Two gears turn on one line in a robot's elbow, one carried inside the other by a 6906 bearing (30 × 47 × 9). Design what keeps the bearing's outer ring in the larger gear.

Take the ring's rear face as zero. It lies flush with the floor of a recess 69 across and 4 deep. The floor has four M4 threads on a 58 circle, 6.5 deep. The smaller gear's hub, 34 across, passes through the middle, and the bearing's inner ring reaches out to 35.4; both turn relative to your part. That gear's flat face runs 7 from the floor. A driver can reach the screws only through 8.5 mm holes in it, on the same circle.

Spur teeth give no thrust, but spline friction pushes up to 0.45 kN along the axis. Greased, 2,400 rpm. Annual quantity 300.

This is a flat ring and nothing more, so I cut it by laser from 3 mm S235 sheet, tumble it to take off the burrs and have it zinc plated.

The 43 mm bore laps the outer ring by 2 mm all round and stays 3.8 clear of the inner one. The outside is 68, a loose fit in the 69 recess, because the screws do the locating. Four 4.5 mm holes on the 58 circle leave 2.75 mm to the rim.

Height decides the thickness. With 3 mm of ring and button heads 2.2 high, 1.8 mm remains to the passing gear; ordinary M4 cap heads, 4 high, would leave none. Strength is no issue: 0.45 kN on a lever of 6.5 mm, spread round the ring, bends it at about 12 MPa, and several times that near the screws is still harmless.

CAD program (build123d, mm):

```python
"""J6 retainer."""

import math
from dataclasses import dataclass
from typing import NamedTuple
from build123d import *

PITCH = {3: 0.5, 4: 0.7, 5: 0.8, 6: 1, 8: 1.25, 10: 1.5, 12: 1.75}
CLEARANCE = {3: 3.4, 4: 4.5, 5: 5.5, 6: 6.6, 8: 9, 10: 11, 12: 13.5, 20: 22}
COUNTERBORE = {5: 10, 6: 11, 8: 15, 10: 18, 12: 20}
SLIP = 0.04
DOWEL_SLOT = 2  # so much longer than wide is the slot for a dowel beside a pilot


@dataclass(frozen=True)
class Holes:
    """Like holes, drilled from a plane whose normal points out of the metal."""

    plane: Plane
    points: list
    d: float  # of the hole, or of its thread
    depth: float
    tap: bool = False
    ream: bool = False
    sink: tuple = ()  # counterbore: diameter, depth
    through: float = 0  # the tap drill runs on to this depth
    fine: float = 0  # the pitch of a fine thread
    slot: bool = False  # drawn out toward the plane's origin

    @property
    def pitch(self):
        return self.fine or PITCH[self.d]

    @property
    def drill_d(self):
        return round(self.d - self.pitch + 0.01, 1) if self.tap else self.d

    @property
    def drill_depth(self):
        return self.through or self.depth + (2 * self.pitch if self.tap else 0)

    @property
    def seats(self):
        """Where the heads of the screws bear."""
        return [self.plane.location * Pos(x, y, -self.sink[1] if self.sink else 0) for x, y in self.points]


class Teeth(NamedTuple):
    module: float
    count: int
    start: float
    end: float

    @property
    def tip(self):
        return self.module * (self.count + 2)


def facing(way, x=0, y=0, z=0):
    """The plane through a point whose normal is way, such as "+X"."""
    normal = Vector(*[int(way[0] + "1") * (axis == way[1]) for axis in "XYZ"])
    return Plane((x, y, z), x_dir=(0, 1, 0) if way[1] == "X" else (1, 0, 0), z_dir=normal)


def polar(radius, angle):
    return radius * math.cos(math.radians(angle)), radius * math.sin(math.radians(angle))


def circle_of(count, diameter, first=None):
    """A bolt circle; it starts half a step from the x axis unless its first angle is given."""
    return [polar(diameter / 2, (180 / count if first is None else first) + 360 * k / count) for k in range(count)]


def tapped(plane, points, size, depth, through=0):
    return Holes(plane, points, size, depth, tap=True, through=through)


def clear(plane, points, size, depth, sink=0):
    return Holes(plane, points, CLEARANCE[size], depth, sink=(COUNTERBORE[size], sink) if sink else ())


FOREARM_NOSE = (116, 140, 172)  # diameter, from and to
GEAR_TEETH = {4: Teeth(2, 60, 106, 120), 5: Teeth(2, 55, 89, 103), 6: Teeth(2, 42, 72, 86)}
RETAINER = 3
LET_IN = 4
RETAINERS = {4: (74, 102, circle_of(4, 90)), 5: (63, 92, circle_of(4, 80, 0)), 6: (43, 68, circle_of(4, 58))}  # bore, outside, screws
GEAR_BEARING = {4: FOREARM_NOSE[1], 5: GEAR_TEETH[4].start + LET_IN, 6: GEAR_TEETH[5].start + LET_IN}  # where each one's bearing begins
RETAINER_TAPS = {axis: tapped(facing("-Z", z=GEAR_BEARING[axis]), bolts, 4, 11 if axis == 4 else 6.5) for axis, (_, _, bolts) in RETAINERS.items()}
CUT = Mode.SUBTRACT


def outline(points, plane=Plane.XY):
    """A face through corners (x, y) or (x, y, radius)."""
    with BuildSketch(plane) as sketch:
        with BuildLine():
            Polyline(*[point[:2] for point in points], close=True)
        make_face()
        for x, y, radius in (point for point in points if len(point) > 2):
            fillet(sketch.vertices().sort_by_distance((x, y, 0))[0], radius)
    return sketch.sketch


def revolved(points, plane=Plane.XY):
    """A solid of revolution about the plane's normal, through corners (radius, height) or (radius, height, corner radius)."""
    with BuildPart() as solid:
        revolve(outline(points, Plane(plane.origin, x_dir=plane.x_dir, z_dir=-plane.y_dir)), Axis(plane.origin, plane.z_dir))
    return solid.part


def dowel_slots(holes):
    """Their outlines, on the face that they are milled in."""
    with BuildSketch(holes.plane) as slots:
        for x, y in holes.points:
            with Locations((x, y)):
                SlotCenterToCenter(DOWEL_SLOT, holes.d + SLIP, rotation=math.degrees(math.atan2(y, x)))
    return slots.sketch


def drill(*patterns):
    """Cuts holes in the piece being built; threads are plain, at their major diameter."""
    tools = []
    for holes in patterns:
        if holes.slot:
            tools.append(extrude(dowel_slots(holes), holes.depth, dir=-holes.plane.z_dir, mode=Mode.PRIVATE))
            continue
        steps = [(holes.sink[0] / 2, 6), (holes.sink[0] / 2, -holes.sink[1]), (holes.d / 2, -holes.sink[1])] if holes.sink else [(holes.d / 2, 0.5)]
        steps.append((holes.d / 2, -holes.depth))
        if holes.drill_depth > holes.depth:
            steps += [(holes.drill_d / 2, -holes.depth), (holes.drill_d / 2, -holes.drill_depth)]
        tool = revolved([(0, steps[0][1]), *steps, (0, steps[-1][1])])
        tools += [holes.plane.location * Pos(x, y) * tool for x, y in holes.points]
    add(tools, mode=CUT)


def flat_ring(bore, outside, bolts, screw):
    with BuildPart() as ring:
        with BuildSketch():
            Circle(outside / 2)
            Circle(bore / 2, mode=CUT)
        extrude(amount=RETAINER)
        drill(clear(Plane.XY.offset(RETAINER), bolts, screw, RETAINER))
    return ring.part


result = flat_ring(*RETAINERS[6], RETAINER_TAPS[6].d)
```
